- Job: one of two cross feet under each short stand that carries the front of a plasma gantry's runway.
- Above: a steel stand tube, 50.8 mm wide, welded on. Its underside must lie 25.4 mm above the table's ledge.
- Below: two M6 bolts come up through the ledge. From the stand's middle, one is 18.6 mm outboard and the other 83.4 mm inboard. Their nuts must be reachable with a spanner.
- Load per foot: 600 N down, and 500 N along the runway when the gantry hits its end stop.
- Surroundings: indoor workshop, metal dust.
- Needed: 160 a year.

The 25.4 mm height is a standard square tube size, so the foot is sawn from 25.4 × 1.5 mm steel tube and welded across the stand.

The end-stop load sets the wall. It tries to fold the square sideways, with 500 × 23.9/4 = 2,990 N mm in each corner. Over the 50.8 mm under the stand, a 1.5 mm wall has a section modulus of 19 mm³, which gives 157 MPa. A 1.2 mm wall would reach about 248 MPa, above the steel's 235.

The length is 126 mm, with the two 6.6 mm holes 102 mm apart. Each hole is 12 mm from an open end, so a spanner reaches the nut even under the stand. The holes pass only the lower wall, which leaves the welded face whole. The sawn ends stay open and are tumbled before welding and paint.

CAD program (CadQuery, mm):

```python
"""Stand foot.

x runs outboard from the foot's middle, which lies 32.4 mm inboard of the stand's; z runs up from the tube's axis, 12.7 mm above the ledge.
FOOT_X gives the foot's two ends from the machine's middle; only their distance is used here.
"""

import cadquery as cq

CLEAR = {4: 4.5, 5: 5.5, 6: 6.6, 8: 9}  # clearance holes
ENDS = (-1, 1)  # left, right
FOOT, FOOT_WALL, FOOT_X = 25.4, 1.5, (692, 818)
FOOT_HOLES = 102  # between the two M6 holes in a foot's underside

length = FOOT_X[1] - FOOT_X[0]
bore = (
    cq.Workplane("XY")
    .box(length, FOOT - 2 * FOOT_WALL, FOOT - 2 * FOOT_WALL)
    .edges("|X")
    .fillet(FOOT_WALL)
)
foot = (
    cq.Workplane("XY")
    .box(length, FOOT, FOOT)
    .edges("|X")
    .fillet(2 * FOOT_WALL)
    .cut(bore)
    .faces("<Z")
    .workplane(origin=(0, 0, -FOOT / 2))
    .pushPoints([(s * FOOT_HOLES / 2, 0) for s in ENDS])
    .hole(CLEAR[6], FOOT_WALL)
)

result = foot
```
